- Swing arm and gearbox housing of a floor robot's left drive wheel.
- Datum: motor axis and face; x toward the wheel axle, z outboard.
- Motor: boss 6.4, M3 threads at (0, ±8.5).
- Three gear pins, 2.5 across, at x 12.6, 25.2, 37.8; gears of R9.4 need seats at z 3.1, 6.7, 10.3.
- Axle at x 54.9 in two bushes 5 × 9 × 5, centred at z 0 and 10.6; output gear R13.9, 4.5 wide, from z 13.2. Wheel centre at z -10.5.
- A lid closes the train at z 11.5 and bears the pivot's outboard end.
- Pivot pin, 4 across, at (-10, -20), from a wall that ends at z -36.6. Swing 22 degrees.
- Spring: 14 N at (-11.5, 16.5), z 6.5. On the same axis the arm works a switch leaf ending at z -6.5 and meets a stop plate at z -3.4 to -0.9.
- Loads: 17 N at the tyre, 47 N at the output teeth. Hair and dust.
- 200,000 a year.

Since the arm must hold every gear centre anyway, housing and arm are one ABS moulding with walls and floor of 1.8. Its outline follows the train with at least 1 round the gear tips.

The pins are pressed into bores of 2.46, gripping over 2.8 to 3.5; above that the bores open slightly, so the pins start easily. The bush seat is one boss, 12.2 across, through the floor. Wheel and gear overhang the bushes at opposite ends, so together they put (17 × 10.5 + 47 × 15.5)/10.6 = 86 N on the outer one. The boss stands 2.5 out toward the wheel, as the inner half of a hair labyrinth.

The pivot tube runs inboard to z -36.1. It fits the pin closely only over its last 3 mm and widens toward the lid, so the arm bears at its two far ends and the core draws out.

On the spring's axis stand a post for its eye, and on the other side a finger for the switch with a 5 mm collar round its root. A web braces the collar against the stop's blow.

The model, in FreeCAD:

```python
"""Left gear case."""

import math
import FreeCAD as App
import Part
from FreeCAD import Vector

DRAFT = 0.6
COVE = 0.8
CLEAR = 3.2
SMALL_PILOT = 1.75
MODULE = 0.6
PINION_T = 12
CLUSTER_T = 30
OUTPUT_T = 45
STAGE = MODULE * (PINION_T + CLUSTER_T) / 2
TRAIN = 3 * STAGE + MODULE * (PINION_T + OUTPUT_T) / 2
CASE_X = 128.5
CASE_WALL = 1.8
CASE_SPLIT = 11.5
GEAR_FOOT = 2.4
GEAR_STEP = 3.6
END_PLAY = 0.2
PIVOT, LUG, CASE_PEG, CASE_EARS = (-10, -20), (-11.5, 16.5), (42, 17), [(0, -18.5), (28, 15.5), (30, -15.5)]  # from the motor's axis, along the train
LIFT_SWITCH_X = 99.4
COVER_X = (89.5, 152)
COVER_WALL = 2.4
STOP_X = (125.1, 127.6)
STOP_COLLAR = 5
STOP_WEB = (-8.3, 12)
MICRO_HX = -5.4  # lever's hinge from the switch's middle, counted outboard
MICRO_REACH = 28  # lever's length from its hinge
LEVER_TIP = MICRO_HX + MICRO_REACH


def polar(r, angle, centre, z):
    return Vector(centre[0] + r * math.cos(math.radians(angle)), centre[1] + r * math.sin(math.radians(angle)), z)


def link(p, rp, q, rq, z):
    """Two circles and the tangents between them."""
    way = math.degrees(math.atan2(q[1] - p[1], q[0] - p[0]))
    a = math.degrees(math.acos((rp - rq) / math.dist(p, q)))
    up = Vector(0, 0, 1)
    return Part.Wire([
        Part.makeCircle(rp, Vector(p[0], p[1], z), up, way + a, way + 360 - a),
        Part.makeLine(polar(rp, way - a, p, z), polar(rq, way - a, q, z)),
        Part.makeCircle(rq, Vector(q[0], q[1], z), up, way - a, way + a),
        Part.makeLine(polar(rq, way + a, q, z), polar(rp, way + a, p, z)),
    ])


def pad(p, rp, q, rq, z0, z1, draft=DRAFT):
    """A link extruded from z0 to z1, narrowing toward z1 by the draft."""
    root = link(p, rp, q, rq, z0)
    if not draft:
        return Part.Face(root).extrude(Vector(0, 0, z1 - z0))
    inset = abs(z1 - z0) * math.tan(math.radians(draft))
    return Part.makeLoft([root, link(p, rp - inset, q, rq - inset, z1)], True, True)


def posts(places, d, z0, z1, draft=DRAFT):
    """Round posts from their root z0 to their tip z1, where they are d across."""
    height = abs(z1 - z0)
    way = Vector(0, 0, z1 - z0)
    solids = []
    for x, y in places:
        foot = Vector(x, y, z0)
        if draft:
            root = d / 2 + height * math.tan(math.radians(draft))
            solids.append(Part.makeCone(root, d / 2, height, foot, way))
        else:
            solids.append(Part.makeCylinder(d / 2, height, foot, way))
    return solids


def holes(places, d, z0, z1, draft=0.0):
    return posts(places, d, z0, z1, draft)


def lead_in(at, d, mouth, deep):
    """A chamfer at the mouth of a bore; deep has the sign of the way in."""
    return holes([at], d - 0.1, mouth, mouth + deep, 45)


STATIONS = [(k * STAGE, 0) for k in (1, 2, 3)]
AXLE = (TRAIN, 0)
WHEEL_MOTOR_SCREWS = [(0, -8.5), (0, 8.5)]
PIN_D = 2.5
PIN_FEET = (0, 1.6, 2.4)
PIN_GRIP = 3.5
GEAR_RECESS = 0.9
OUTPUT_FOOT = GEAR_FOOT + 3 * GEAR_STEP


def case_outline(wall, z0, z1, draft=DRAFT):
    return [
        pad((0, 0), 12.4 + wall, STATIONS[1], 10.6 + wall, z0, z1, draft),
        pad(STATIONS[1], 10.6 + wall, AXLE, 15 + wall, z0, z1, draft),
    ]


def case_ears(z0, z1, draft):
    ears = [pad(ear, 2.9, (ear[0], math.copysign(12, ear[1])), 3.4, z0, z1, draft) for ear in CASE_EARS]
    return ears + [pad(CASE_PEG, 2.5, (CASE_PEG[0], 13), 3, z0, z1, draft)]


tube_foot = COVER_X[0] + COVER_WALL + 0.5 - CASE_X

near, far = case_outline(CASE_WALL, 0, CASE_SPLIT, 0.8)
far = far.cut(Part.makeBox(25, 20, CASE_SPLIT))  # on this side an ear takes the place of the waist's corner
case = near.multiFuse([
    far,
    *case_ears(0, CASE_SPLIT, 0.8),
    pad(PIVOT, 4.2, (-6.3, -12.6), 1.2, 0, CASE_SPLIT, 0.8),
    pad(PIVOT, 4.4, (-3, -8), 5, 2.8, 0, 0),
    pad(LUG, 3.4, (-4, 6), 8, 2.8, 0, 0),
]).removeSplitter()

near, far = case_outline(0, CASE_SPLIT, CASE_WALL)
case = case.cut(near.fuse(far).removeSplitter())

solids = posts([PIVOT], 7.6, 0, tube_foot)  # pivot tube
solids += posts([AXLE], 12.2, 1, OUTPUT_FOOT - 0.6)  # seat of the two bushes
solids += posts([AXLE], 12.2, 0, -2.5)
bores = []
for k, at in enumerate(STATIONS):
    seat = GEAR_FOOT + k * GEAR_STEP + GEAR_RECESS - END_PLAY
    solids += posts([at], 5.4, 1, seat, 1)
    grip = min(seat, PIN_FEET[k] + PIN_GRIP)
    bores += holes([at], PIN_D - 0.04, grip, PIN_FEET[k])
    if grip < seat:
        bores += holes([at], PIN_D - 0.04, seat, grip, 0.5)
    bores += lead_in(at, PIN_D, seat, -0.3)
case = case.multiFuse(solids).removeSplitter()
for bore in bores:
    case = case.cut(bore)
case = case.removeSplitter()

# hollow corners around the floor, but for the first station's post
corners = [
    e for e in case.Edges
    if abs(e.CenterOfMass.z - CASE_WALL) < 0.01
    and e.BoundBox.ZLength < 0.01
    and math.dist((e.CenterOfMass.x, e.CenterOfMass.y), STATIONS[0]) > 3
]
case = case.makeFillet(COVE, corners)

solids = posts([LUG], 3.9, 0, LIFT_SWITCH_X + LEVER_TIP - 2 - CASE_X)  # finger for the lift switch
solids.append(pad(LUG, STOP_COLLAR / 2, STOP_WEB, 1.4, 0, STOP_X[0] - 0.6 - CASE_X))  # its collar meets the lower stop; a web braces it on the case
solids += posts([LUG], 4.1, CASE_WALL, CASE_SPLIT)  # post of the spring; the lid shuts its eye in
solids += posts([LUG, CASE_PEG], 2.2, CASE_SPLIT, CASE_SPLIT + 2, 0)  # pegs that locate the lid
case = case.multiFuse(solids).removeSplitter()

bores = holes([PIVOT], 4.2, tube_foot, tube_foot + 3)
bores += holes([PIVOT], 4.2, CASE_SPLIT, tube_foot + 3, 0.5)
bores += lead_in(PIVOT, 4.2, tube_foot, 0.5)
bores += holes([AXLE], 7.4, OUTPUT_FOOT, -2.5, DRAFT)
bores += holes([AXLE], 8.9, -2.5, 2.5, 0.5)
bores += holes([AXLE], 8.9, OUTPUT_FOOT, OUTPUT_FOOT - 5.1, 0.5)
bores += lead_in(AXLE, 9, -2.5, 0.4)
bores += lead_in(AXLE, 9, OUTPUT_FOOT - 0.6, -0.4)
bores += holes([(0, 0)], 6.6, 0, CASE_WALL)
bores += holes(WHEEL_MOTOR_SCREWS, CLEAR, 0, CASE_WALL)
bores += holes(CASE_EARS, SMALL_PILOT - 0.06, CASE_SPLIT, CASE_SPLIT - 5.2, DRAFT)
bores += holes(CASE_EARS, SMALL_PILOT, 0, CASE_SPLIT - 6.4, DRAFT)
for bore in bores:
    case = case.cut(bore)

result = case.removeSplitter()
Part.show(result)
```
